We need 200 a year of the larger spur gear that drives a hollow reducer in a robot's arm. It bolts to the reducer's input hub, which has a flat face 64 mm across, a 42 mm bore and six M4 threads, 6 mm deep, on a 53 mm circle. Away from that face there are 15 mm to the floor of a 116 mm round grease room. A fixed-size tube, 35 mm outside, passes through the middle and turns at another speed. The mating pinion has 21 teeth of module 1.5 with a 20 degree pressure angle, 60 mm from the wheel's axis. The pinion brings up to 9.5 N m, reversing often.

At 60 mm centres and module 1.5 the wheel has 59 teeth and is 91.5 mm across, which leaves 12 mm all round in the grease room. It is 12 mm wide, so 3 mm remain above the floor.

Peak torque on the wheel is 9.5 × 59/21 = 27 N m, about 170 N for each screw, well within what clamped M4 screws hold by friction. Their heads sit in a recess 61 mm across and 5 mm deep, so nothing stands out into the gap. That leaves 7 mm of web under the heads and a rim 12 mm thick below the teeth.

A spigot 3 mm long, 0.03 mm under 42 mm, centres the wheel in the hub. It is ground after the teeth are induction hardened. The 38 mm bore clears the tube by 1.5 mm all round. The blank is turned, drilled and hobbed in 42CrMo4.

CAD program (CadQuery, mm):

```python
"""Arm wheel."""

import math
import cadquery as cq


def polar(radius, angle):
    return radius * math.cos(math.radians(angle)), radius * math.sin(math.radians(angle))


LEAD_IN = 0.5
SLIP = 0.03
CLEARANCE = {3: 3.4, 4: 4.5, 5: 5.5, 6: 6.6, 8: 9, 10: 11}
CAP_HEAD = {3: (5.5, 2.5), 4: (7, 3), 5: (8.5, 4), 6: (10, 5), 8: (13, 6), 10: (16, 8)}  # ISO 4762: across, key
# the reducer's hub
unit_bore, hub_circle, hub_m = 42, 53, 4
# spur gears ahead of a hollow reducer
module, wheel, width = 1.5, 59, 12
BACKLASH = 0.1


def involute(module, teeth, backlash):
    """One flank, root to tip, as (radius, half the tooth's angle in degrees)."""
    pitch, pressure = module * teeth / 2, math.radians(20)
    base, root, tip = pitch * math.cos(pressure), pitch - 1.25 * module, pitch + module
    half = (math.pi * module / 2 - backlash) / (2 * pitch) + math.tan(pressure) - pressure
    radii = [root, (root + tip) / 2, tip]  # the root lies outside the base circle
    return [(r, math.degrees(half - math.tan(a := math.acos(base / r)) + a)) for r in radii]


def tooth_gaps(module, teeth, width):
    flank = involute(module, teeth, BACKLASH)
    gaps = cq.Workplane("XY").circle(flank[-1][0] + 2)
    for k in range(teeth):
        rise, fall = ([polar(r, 360 * k / teeth + sign * a) for r, a in flank] for sign in (-1, 1))
        gaps = gaps.lineTo(*rise[0]) if k else gaps.moveTo(*rise[0])
        gaps = gaps.threePointArc(rise[1], rise[2]).lineTo(*fall[2]).threePointArc(fall[1], fall[0])
    return gaps.close().extrude(width)


spigot = (unit_bore - SLIP) / 2
tip = module * (wheel + 2) / 2
bore = (unit_bore - 4) / 2
recess = (hub_circle + CAP_HEAD[hub_m][0] + 1) / 2
grip = width - 5

# half section (radius, z)
section = [
    (spigot - LEAD_IN, -3),
    (spigot, -3 + LEAD_IN),
    (spigot, 0),
    (tip - LEAD_IN, 0),
    (tip, LEAD_IN),
    (tip, width - LEAD_IN),
    (tip - LEAD_IN, width),
    (recess + LEAD_IN, width),
    (recess, width - LEAD_IN),
    (recess, grip),
    (bore + LEAD_IN, grip),
    (bore, grip - LEAD_IN),
    (bore, -3 + LEAD_IN),
    (bore + LEAD_IN, -3),
]

bolt_holes = (
    cq.Workplane("XY", origin=(0, 0, -0.5))
    .polarArray(hub_circle / 2, 0, 360, 6)
    .circle(CLEARANCE[hub_m] / 2)
    .extrude(grip + 1)
)

gear = (
    cq.Workplane("XZ")
    .polyline(section)
    .close()
    .revolve(360, (0, 0, 0), (0, 1, 0))
    .cut(tooth_gaps(module, wheel, width))
    .cut(bolt_holes)
)

result = gear
```
